Sixty times a year we bolt a propeller motor to the tail of a drone, and this part goes between them. Its datum is the motor's axis at the motor's base. The base is 56 mm across with four M4 threads on a 36 mm circle, and the turning bell, 92 mm across, starts 7 mm behind it.

The airframe's seat lies 4 mm ahead of the base, with four M4 threads on a 76 mm square. Each thread lies in a round-ended slot, 12.3 mm wide and 2 mm deep, open toward the axis; the four slots centre the part. The screws must be reachable from the propeller's side with the motor in place. Ahead of the seat is a round space, 96 mm across and 52 deep. A speed controller of 48 × 14 × 34 mm has to go there, on its narrow side; it has two M3 threads 28 mm apart and gives off heat. Motor signal wires pass through to it. Peak torque is 4.2 N m and thrust about 40 N.

Besides holding the motor true, the part should draw heat out of the controller, so it is aluminium rather than plastic. At this volume it is milled from 6061-T6 plate.

A 62 mm hub carries the motor. Its base sits in a recess of 56.1 mm, 2 mm deep, which centres it; the floor behind is 4 mm. The motor's screws are countersunk from the other side, so they lie flush.

Four arms, 12 mm wide to fit the slots with 0.15 mm of play a side, reach out to plain 4.5 mm holes on the 76 mm square. These lie 53.7 mm from the axis. The bell's radius is 46 mm, so a 7 mm screw head clears it by 4 mm and a key goes straight in. Peak torque loads each screw with only 20 N.

A bar across one side backs the controller, whose middle is 31 mm from the axis, where its corners still fit the round space. A 6 mm hole between its two screws passes the wires. Inner corners have a 4.5 mm radius for the cutter.

The model, in FreeCAD:

```python
"""Pusher mount. Its screws stand outside the motor, and are reached from behind once the cowl is off"""

import math
import FreeCAD as App
import Part
from FreeCAD import Vector

Z = Vector(0, 0, 1)
SIDES = (1, -1)                             # left, right
CLEAR = {2.5: 2.9, 3: 3.4, 4: 4.5, 5: 5.5}  # clearance holes
MOTOR_BASE = 56
MOTOR_PCD = 36
MOUNT_T, MOUNT_LIP, MOUNT_HUB, MOUNT_ARM, MOUNT_BORE = 4, 2, 62, 12, 20
LIFT_SQUARE, PUSHER_SQUARE = 58, 76         # between the four screws that hold a mount
MOUNT_RECESS, MOUNT_SINK = MOTOR_BASE + 0.1, 9.4
CONTROLLER_Y = 31
CONTROLLER_SCREWS = 28
LEAD_WAY = 6


def about(middle, size):
    return middle - size / 2, middle + size / 2


def ring_of(d, count=4, start=45):
    """Points evenly on a circle."""
    return [(d / 2 * math.cos(a), d / 2 * math.sin(a)) for a in (math.radians(start + 360 * k / count) for k in range(count))]


def corners(length, width):
    return [(sx * length / 2, sy * width / 2) for sx in SIDES for sy in SIDES]


CONTROLLER_SPOTS = [(x, CONTROLLER_Y) for x in about(0, CONTROLLER_SCREWS)]


def arm_pair(length, height):
    """Two opposite arms along x, with round ends."""
    x, r = length / 2, MOUNT_ARM / 2
    wire = Part.Wire([
        Part.LineSegment(Vector(-x, -r, 0), Vector(x, -r, 0)).toShape(),
        Part.Arc(Vector(x, -r, 0), Vector(x + r, 0, 0), Vector(x, r, 0)).toShape(),
        Part.LineSegment(Vector(x, r, 0), Vector(-x, r, 0)).toShape(),
        Part.Arc(Vector(-x, r, 0), Vector(-x - r, 0, 0), Vector(-x, -r, 0)).toShape(),
    ])
    return Part.Face(wire).extrude(Z * height)


def controller_bar(height):
    """The bar under the controller, whose sloping ends run into the arms."""
    r = MOUNT_ARM / 2
    x, y = 20, CONTROLLER_Y + 1
    end = LIFT_SQUARE / 2
    lean = math.atan2(y - end, end - x)

    def rim(side, cx, cy, a):
        return Vector(side * (cx + r * math.sin(a)), cy + r * math.cos(a), 0)

    foot = Vector(0, 10, 0)
    right, left = [[rim(s, end, end, lean), rim(s, x, y, lean), rim(s, x, y, lean / 2), rim(s, x, y, 0)] for s in SIDES]
    wire = Part.Wire([
        Part.LineSegment(foot, right[0]).toShape(),
        Part.LineSegment(right[0], right[1]).toShape(),
        Part.Arc(right[1], right[2], right[3]).toShape(),
        Part.LineSegment(right[3], left[3]).toShape(),
        Part.Arc(left[3], left[2], left[1]).toShape(),
        Part.LineSegment(left[1], left[0]).toShape(),
        Part.LineSegment(left[0], foot).toShape(),
    ])
    return Part.Face(wire).extrude(Z * height)


def mount_blank(square):
    """A hub with four arms, and a bar under the controller."""
    height = MOUNT_T + MOUNT_LIP
    origin = Vector(0, 0, 0)
    # the hub's seam is turned into an arm
    hub = Part.makeCylinder(MOUNT_HUB / 2, height).rotated(origin, Z, 45)
    arms = [arm_pair(square * math.sqrt(2), height).rotated(origin, Z, angle) for angle in (45, -45)]
    star = hub.multiFuse(arms + [controller_bar(height)]).removeSplitter()

    # inside corners, where the sides of the arms meet the hub and the bar
    inside = []
    for e in star.Edges:
        c = e.CenterOfMass
        on_arm_side = abs(abs(abs(c.x) - abs(c.y)) - MOUNT_ARM / math.sqrt(2)) < 0.01
        if e.BoundBox.ZLength > height - 0.01 and on_arm_side and math.hypot(c.x, c.y) < 50:
            inside.append(e)
    return star.makeFillet(4.5, inside).translated(Vector(0, 0, -MOUNT_T))


square = PUSHER_SQUARE
hole = CLEAR[4]


def drill(d, x, y):
    return Part.makeCylinder(d / 2, MOUNT_T + MOUNT_LIP + 2, Vector(x, y, -MOUNT_T - 1))


plate = mount_blank(square)
plate = plate.cut(Part.makeCylinder(MOUNT_RECESS / 2, MOUNT_LIP + 1))
plate = plate.cut(drill(MOUNT_BORE, 0, 0))
for d, points in ((hole, corners(square, square)), (CLEAR[3], CONTROLLER_SPOTS), (LEAD_WAY, [(0, CONTROLLER_Y + 1.5)])):
    for x, y in points:
        plate = plate.cut(drill(d, x, y))

# motor screws, countersunk at 90 degrees from behind
sink_depth = (MOUNT_SINK - CLEAR[4]) / 2
for x, y in ring_of(MOTOR_PCD):
    plate = plate.cut(drill(CLEAR[4], x, y))
    plate = plate.cut(Part.makeCone(MOUNT_SINK / 2, CLEAR[4] / 2, sink_depth, Vector(x, y, -MOUNT_T)))

result = plate.removeSplitter()
Part.show(result)
```
